- Filters the water that leaves a pool robot's dirt basket through one flat wall.
- Datum: middle of the wall's foot; x along, z up.
- The wall is polypropylene with five columns of windows, each 46 mm wide with 6 mm bars between. They stand in three rows: from z 6 to 22, from z 90 to 128, and from z 134 up to an arch of 440 mm radius with its crown at z 180. Between the rows the wall is closed.
- Flow passes from inside to outside: about 1.2 litres a second through 216 cm² of openings.
- Must hold back dirt of 25 µm and stand 8 kPa when clogged.
- Rinsed with a hose after each run; chlorine and salt.
- It stays fixed in the basket for good.
- Number needed: 80,000 a year.

A 20 µm polypropylene microfibre holds back the dirt asked for, and it can be welded to a polypropylene wall without glue or a frame.

The cloth goes on the inside. The flow then presses it on the bars, and the weld only has to keep it in place. On the outside, 8 kPa would peel it off.

One piece covers all the windows of a wall: 259 mm wide and 179 mm high, 1 mm thick. It overlaps the openings by 2.5 mm all round, which is the strip for the weld. The top follows the arch with a radius of 442.5 mm, so the overlap is the same there.

Water passes at 1.2 l/s / 216 cm² = 0.056 m/s when the cloth is clean.

The outline is flat, so a steel-rule die cuts it from the roll in one stroke.

The part in build123d (millimetres):

```python
"""Filter cloth. PP microfibre of 20 microns, welded to the inside of a wall, so that the flow presses it on the bars.
Drawn flat: y here is the brief's z, and the face at z = 1 lies on the wall."""

import math
from build123d import *

FILTER_WALL = 2
PANES, PANE_W, PANE_BAR, PANE_TOP, PANE_ARC = 5, 46, 6, 180, 440
PANE_ROWS = [(6, 22), (90, 128), (134, PANE_TOP + 2)]  # foot and top of each row of windows, 216 cm2 in all; the arch cuts the last row, and the lowest drains the basket


def tan(degrees):
    return math.tan(math.radians(degrees))


def oblong(u, v, radius=0, at=(0, 0)):
    """The corners of a rectangle, from its half sizes."""
    return [(at[0] + a * u, at[1] + b * v, radius) for a, b in ((1, -1), (1, 1), (-1, 1), (-1, -1))]


def outline(corners, plane=Plane.XY, inset=0.0):
    """The closed wire through corners (u, v) or (u, v, radius), moved in by inset."""
    points = [Vector(*c[:2]) for c in corners]
    hand = math.copysign(1, sum(a.cross(b).Z for a, b in zip(points, points[1:] + points[:1])))
    turns = []
    for k, corner in enumerate(corners):
        come, go = (points[k] - points[k - 1]).normalized(), (points[(k + 1) % len(points)] - points[k]).normalized()
        bend = math.atan2(come.cross(go).Z, come.dot(go))
        inward = Vector(0, 0, hand).cross(come + go).normalized()
        at = points[k] + inward * (inset / math.cos(bend / 2))
        radius = max(corner[2] - inset * hand * math.copysign(1, bend), 0.3) if len(corner) > 2 and corner[2] else 0
        leg = radius * math.tan(abs(bend) / 2)
        turns.append((at - come * leg, at + (go - come).normalized() * radius * (1 / math.cos(bend / 2) - 1), at + go * leg, radius))
    edges = []
    for (start, middle, end, radius), following in zip(turns, turns[1:] + turns[:1]):
        assert (following[0] - end).dot(following[2] - end) >= 0, (corners, end)
        if radius:
            edges.append(Edge.make_three_point_arc(*map(plane.from_local_coords, (start, middle, end))))
        edges.append(Edge.make_line(*map(plane.from_local_coords, (end, following[0]))))
    return Wire(edges)


def prism(corners, plane, start, end, inset=0.0, draft=0.0):
    """An outline extruded from start to end along the plane's normal; it narrows by the draft on its way."""
    first = outline(corners, plane.offset(start), inset)
    if not draft:
        return Solid.extrude(Face(first), plane.z_dir * (end - start))
    return Solid.make_loft([first, outline(corners, plane.offset(end), inset + abs(end - start) * tan(draft))], ruled=True)


def pin(d, start, end, draft=0.0):
    """A round pin, boss or bore of diameter d at start; it narrows by the draft on its way."""
    way = Vector(end) - Vector(start)
    plane = Plane(origin=start, z_dir=way)
    return Solid.make_cone(d / 2, d / 2 - way.length * tan(draft), way.length, plane) if draft else Solid.make_cylinder(d / 2, way.length, plane)


def upright(d, at, start, end, draft=0.0):
    return pin(d, (*at, start), (*at, end), draft)


PANE_HALF = (PANES * (PANE_W + PANE_BAR) - PANE_BAR) / 2


def pane_arch(margin=0.0, draft=0.0, start=-FILTER_WALL - 1.5, end=2):
    """The top of the panes follows the rim."""
    return upright(2 * (PANE_ARC + margin), (0, PANE_TOP - PANE_ARC), start, end, draft)


CLOTH_HEM, CLOTH_T = 2.5, 1

foot, top = PANE_ROWS[0][0] - CLOTH_HEM, PANE_ROWS[-1][1] + CLOTH_HEM
with BuildPart() as cloth:
    add(prism(oblong(PANE_HALF + CLOTH_HEM, (top - foot) / 2, 3, (0, (top + foot) / 2)), Plane.XY, 0, CLOTH_T))
    add(pane_arch(CLOTH_HEM), mode=Mode.INTERSECT)

result = cloth.part
```
